Five copper conductors, 4 x 50 mm on edge in 0.25 mm sleeves, run 20 mm apart through a steel duct at 690 V, and this piece is the lower half of a support for them. Heights count from their centre line, where the upper half meets it. Each conductor has a bare notch in its lower edge, 30 mm long with its floor at -19, on which it must ride, slide 8 mm each way and stop. Two M5 x 80 screws at 30 mm either side of the middle pull the halves together, each inside an insulating tube 8 mm across and 50 long, centred on the split. The duct walls are 105 mm apart, with M6 bolts at -38 that reach 10.5 mm in; the bottom cover lies at -45.5. A short circuit puts 440 N sideways on one conductor's place, the copper reaches about 80 C, and 4,000 are needed yearly.

Warm copper, 690 V and a sideways blow call for a stiff insulator that resists tracking, so I compression-mould it in BMC.

It is a comb 30 thick and 45 high. Each groove is 4.8 wide at its floor and widens by half a degree a side, so the conductor bears near the tooth roots. An end tooth sees about 440 x 12.5 / 340 = 16 MPa there, before the fillet's effect, so the groove floors are rounded. In each groove stands a key 14 long with its top at -19: it carries the bare notch, and 30 less 14 leaves ±8.

Only a 16 mm square pad at each end touches the wall, round a moulded-in brass M6 insert. The end teeth stay 1.5 mm or more clear, and 4 mm ribs down the faces lengthen the surface path.

Hexagon pockets hold the M5 nuts, 8.2 mm seats take the tubes, and the two middle teeth are cored to even out the walls.

CAD program (build123d, mm):

```python
"""Comb. Lower half of a support, teeth up. The two halves meet on z = 0, the bars' centre line."""

from math import radians, tan
from build123d import *

INSIDE = 105  # between the side walls
M5_CLEAR = 5.5
SIDE_BOLT_Z = 38  # under and over the middle
POLES = 5
PITCH = 20
BAR_WIDTH = 50
BAR_THICK = 4
BAR_EDGE_R = 1
SLEEVE_WALL = 0.25
KEY_LENGTH = 14
NOTCH_DEPTH = 6
NOTCH_R = 2
KEY_CHAMFER = NOTCH_R  # clears the notch's corner, so that only the square faces meet
COMB_BACK = 45  # from the bars' centre line
COMB_THICK = 30
COMB_GAP = 1.5  # air between an end tooth and the wall, so that no current creeps over the tooth's tip
COMB_PAD = 16  # square seat on the wall
COMB_R = 1.5
DRAFT = 1
BORE_DRAFT = 0.5
GROOVE_PLAY = 0.3  # over the sleeved bar's thickness, and beyond each of its edges
GROOVE_LEAD = 0.5
KEY_R = 0.75  # between a key's top and the teeth
RIB_WIDTH = 4
RIB_HEIGHT = 4
CORE_LENGTH = 20
CORE_WIDTH = 8
CORE_DEPTH = 30
TIE_Y = 1.5 * PITCH
TIE_POCKET_DEPTH = 10
HEAD_POCKET = 11
NUT_POCKET = 8.4  # across flats, for an ISO 4032 M5 nut
TUBE_LENGTH = 50
TUBE_SEAT = 8.2
TUBE_END_PLAY = 0.6
INSERT_D = 8  # the supplier to confirm; the knurl is drawn plain
INSERT_LENGTH = 14
INSERT_WAIST_D = 7.2
INSERT_WAIST = 3
CUSHION_LENGTH = 20
CUSHION_THICK = 3
CUSHION_SQUEEZE = 1
CUSHION_POCKET = CUSHION_LENGTH + 1
WALL_IN = INSIDE / 2
TIE_SEAT = COMB_BACK - TIE_POCKET_DEPTH
TUBE_DEPTH = (TUBE_LENGTH + TUBE_END_PLAY) / 2
COMB_LENGTH = INSIDE - 2 * COMB_GAP
GROOVE = BAR_THICK + 2 * SLEEVE_WALL + GROOVE_PLAY  # at the floor; it widens, so a bar bears near the teeth's roots
GROOVE_DEPTH = BAR_WIDTH / 2 + SLEEVE_WALL + GROOVE_PLAY
GROOVE_R = BAR_EDGE_R + SLEEVE_WALL
KEY_TOP = BAR_WIDTH / 2 - NOTCH_DEPTH  # under the bars' centre line
CUSHION_SEAT = BAR_WIDTH / 2 + SLEEVE_WALL + CUSHION_THICK - CUSHION_SQUEEZE  # over it
UP = (Align.CENTER, Align.CENTER, Align.MIN)
DOWN = (Align.CENTER, Align.CENTER, Align.MAX)


def comb_hollows(top):
    """What is cored out of a comb from its back."""
    back = Plane.XY.offset(-COMB_BACK)
    with BuildPart() as hollows:
        # the two middle teeth are hollow
        with BuildSketch(back):
            with GridLocations(0, PITCH, 1, 2):
                RectangleRounded(CORE_LENGTH, CORE_WIDTH, COMB_R)
        extrude(amount=CORE_DEPTH, taper=DRAFT)
        # pockets for the tie screws: their heads lie in the top comb, their nuts in the lower one
        with BuildSketch(back):
            with GridLocations(0, 2 * TIE_Y, 1, 2):
                if top:
                    Circle(HEAD_POCKET / 2)
                else:
                    RegularPolygon(NUT_POCKET / 2, 6, major_radius=False)
        extrude(amount=TIE_POCKET_DEPTH, taper=BORE_DRAFT)
        # the screws' holes, from the pockets to the tube seats
        with Locations((0, TIE_Y, -TUBE_DEPTH), (0, -TIE_Y, -TUBE_DEPTH)):
            length = TIE_SEAT - TUBE_DEPTH
            Cone(M5_CLEAR / 2 + length * tan(radians(BORE_DRAFT)), M5_CLEAR / 2, length, align=DOWN)
    return hollows.part


def comb_slot(depth, radius):
    """A slot between two teeth, with a lead-in and a rounded floor."""
    floor, mouth = (GROOVE / 2 + (GROOVE_DEPTH - z) * tan(radians(BORE_DRAFT)) for z in (depth, GROOVE_LEAD))
    flank = [(floor, -depth), (mouth, -GROOVE_LEAD), (mouth + GROOVE_LEAD, 0)]
    with BuildPart() as slot:
        with BuildSketch(Plane.YZ):
            Polygon(*flank, *[(-y, z) for y, z in reversed(flank)], align=None)
        extrude(amount=COMB_THICK, both=True)
        fillet(slot.edges().filter_by(Axis.X).group_by(Axis.Z)[0], radius)
    return slot.part


def comb_groove(top):
    """The room of one bar in a comb. Its floor has a cushion's pocket in the top comb, and a key in the lower one."""
    standing = (Align.CENTER, Align.MIN)
    with BuildPart() as groove:
        if top:
            add(comb_slot(CUSHION_SEAT, GROOVE_R))
            with BuildSketch(Plane.XZ):
                with Locations((0, -CUSHION_SEAT)):
                    Trapezoid(CUSHION_POCKET, CUSHION_THICK, 90 + DRAFT, align=standing)
            extrude(amount=GROOVE, both=True, mode=Mode.INTERSECT)
            add(comb_slot(GROOVE_DEPTH, GROOVE_R))
        else:
            add(comb_slot(GROOVE_DEPTH, GROOVE_R))
            with BuildSketch(Plane.XZ) as key:
                with Locations((0, -GROOVE_DEPTH)):
                    Trapezoid(KEY_LENGTH, GROOVE_DEPTH - KEY_TOP + KEY_R, 90 - BORE_DRAFT, align=standing)
                chamfer(key.vertices().group_by(Axis.Y)[-1], KEY_CHAMFER + KEY_R)
            extrude(amount=GROOVE, both=True, mode=Mode.SUBTRACT)
            add(comb_slot(KEY_TOP, KEY_R))
    return groove.part


def insert_places():
    """The inserts' mouths in a comb's two pads."""
    return [Location((0, side * WALL_IN, -SIDE_BOLT_Z), (-90 * side, 0, 0)) for side in (-1, 1)]


def insert_blank():
    """Outside of an insert: two knurled bands with a waist between them."""
    with BuildPart() as blank:
        Cylinder(INSERT_WAIST_D / 2, INSERT_LENGTH, align=DOWN)
        band = (INSERT_LENGTH - INSERT_WAIST) / 2
        with Locations((0, 0, 0), (0, 0, band - INSERT_LENGTH)):
            Cylinder(INSERT_D / 2, band, align=DOWN)
    return blank.part


top = False

back = Plane.XY.offset(-COMB_BACK)
with BuildPart() as comb:
    # body, with a creepage rib down both faces of every tooth
    with BuildSketch(back) as plan:
        Rectangle(COMB_THICK, COMB_LENGTH)
        with GridLocations(0, PITCH, 1, POLES - 1):
            Rectangle(COMB_THICK + 2 * RIB_HEIGHT, RIB_WIDTH)
        with GridLocations(0, COMB_LENGTH - RIB_WIDTH, 1, 2):
            Rectangle(COMB_THICK + 2 * RIB_HEIGHT, RIB_WIDTH)
        fillet(plan.vertices(), COMB_R)
    extrude(amount=COMB_BACK)
    draft(comb.faces().sort_by(Axis.Z)[1:-1], back, DRAFT)
    # a pad at each end is all that touches the wall
    with BuildSketch(Plane.XZ) as pad:
        with Locations((0, COMB_PAD / 2 - COMB_BACK)):
            Trapezoid(COMB_PAD, COMB_PAD, 90 - DRAFT)
        fillet(pad.vertices().group_by(Axis.Y)[-1], COMB_R)
    extrude(amount=WALL_IN, both=True)
    # a groove for each bar
    with GridLocations(0, PITCH, 1, POLES):
        add(comb_groove(top), mode=Mode.SUBTRACT)
    ends = comb.edges(Select.NEW).filter_by(lambda edge: abs(edge.center().X) > COMB_THICK / 2 - COMB_R)
    fillet(ends, COMB_R)  # where a bar runs in and out, so that no edge scrapes its sleeve
    add(comb_hollows(top), mode=Mode.SUBTRACT)
    # seats for the tie screws' tubes
    with Locations((0, TIE_Y, -TUBE_DEPTH), (0, -TIE_Y, -TUBE_DEPTH)):
        flare = TUBE_DEPTH * tan(radians(BORE_DRAFT))
        Cone(TUBE_SEAT / 2, TUBE_SEAT / 2 + flare, TUBE_DEPTH, align=UP, mode=Mode.SUBTRACT)
    # room of the moulded-in inserts
    with Locations(*insert_places()):
        add(insert_blank(), mode=Mode.SUBTRACT)

result = comb.part
```
